To change its cells, a toy car has a drawer that slides out to the front. The datum is under the deck's middle, x rearward, heights above the floor.

- It slides on a floor at 15.5 mm, between side plates 42 mm apart.
- Each side plate has a catch window at x = 33.0 to 36.4, 15.1 to 18.6 mm high.
- Axles at x = −24 and 40, 2 mm across, tops at 15.5 mm; clear of both when shut.
- Cell holder: 58 × 32 mm, taped on top from x = −16.5 to 41.5, its underside at 19 mm on 1 mm tape.
- An upright handle, 5 mm thick, has a foot from x = −19.5 to −4 that is glued into this part.
- A 2.2 mm locking screw comes up at x = 24 on the centre line.
- Loaded mass 59 g. It clicks in and out by hand with less than 15 N.
- 10,000 a year.

Tape and holder leave 2.5 mm above the floor, so the drawer is one 2.5 mm MDF board, and the laser cuts its catches from the same piece. It is 41.6 mm wide for 0.2 mm of play each side, and 60 mm long, which ends it short of both axles.

Two slits free a spring arm along each edge, 5 mm wide and 35 mm from root to barb. The barb must bend in by 0.8 mm. With a modulus of 2,400 MPa that takes 3 × 2400 × 26 × 0.8 / 35³ = 3.5 N, and the root sees 3.5 × 35 / 10.4 = 12 MPa, which MDF bears. Over 30° ramps with friction of 0.4, both arms together ask about 9 N.

The rear ramps run on to the drawer's end, narrower than the bay, so it finds its way in. A 3 mm hole takes the screw's tip with 0.4 mm all round. A narrow nose in front closes the front end of the handle's mortise.

The model, in CadQuery:

```python
"""Drawer. x and y run from the car's datum; z = 0 is the drawer's underside, which lies at a height of 15.5 mm in the car."""

import math
import cadquery as cq

BOARD = 2.5
PLAY = 0.2  # in slots and mortises, for the cut, the sheet's thickness and the glue
CHASSIS_W = 47
BAY_W = CHASSIS_W - 2 * BOARD
FRONT_AXLE = -24
WHEELBASE = 64
MIDDLE = FRONT_AXLE + WHEELBASE / 2
DRAWER_L = 60  # it ends short of both axles
DRAWER_W = BAY_W - 2 * PLAY
DRAWER_NOSE = (4, 7, 10)  # length, width at the tip, width at the root
DRAWER_R = 2.5
ARM_L = 35
ARM_W = 5
BARB_X = 34.7
BARB_DEPTH = 0.8  # into the side plate; an arm takes 3.5 N to bend so far, and the drawer, which weighs 0.6 N, goes in and out with 9 N
BARB_FLAT = 0.5
BARB_RAMP = 30
LOCK_HOLE = 3  # for the tip of the drawer screw, which keeps the drawer in when the car strikes a wall
PULL_T = 5  # thicker than the other boards, against a sideways wrench by hand
PULL_FOOT = (-19.5, -4)
SCREW_PITCH = 32


front, rear, edge, crest = MIDDLE - DRAWER_L / 2, MIDDLE + DRAWER_L / 2, DRAWER_W / 2, BAY_W / 2 + BARB_DEPTH
slope, first, last = math.tan(math.radians(BARB_RAMP)), BARB_X - BARB_FLAT / 2, BARB_X + BARB_FLAT / 2
shoulder = front + DRAWER_NOSE[0]
half = [(front, DRAWER_NOSE[1] / 2), (shoulder, DRAWER_NOSE[2] / 2), (shoulder, edge),
        (first - (crest - edge) / slope, edge), (first, crest), (last, crest), (rear, crest - (rear - last) * slope)]
slit_y = (DRAWER_W - 2 * ARM_W - BOARD) / 2

drawer = (
    cq.Workplane("XY")
    .polyline([(x, -y) for x, y in half] + half[::-1])
    .close()
    .extrude(BOARD)
    .edges(
        cq.selectors.NearestToPointSelector((shoulder, -edge, BOARD / 2))
        + cq.selectors.NearestToPointSelector((shoulder, edge, BOARD / 2))
    )
    .fillet(DRAWER_R)
    # slits that free the arms
    .pushPoints([(BARB_X, -slit_y), (BARB_X, slit_y)])
    .slot2D(2 * ARM_L, BOARD)
    .cutBlind(BOARD)
    # mortise for the pull
    .pushPoints([(PULL_FOOT[0], 0)])
    .rect(PULL_FOOT[1] - PULL_FOOT[0] + PLAY, PULL_T + PLAY, centered=(False, True))
    .cutBlind(BOARD)
    # for the drawer screw
    .pushPoints([(MIDDLE + SCREW_PITCH / 2, 0)])
    .circle(LOCK_HOLE / 2)
    .cutBlind(BOARD)
)

result = drawer
```
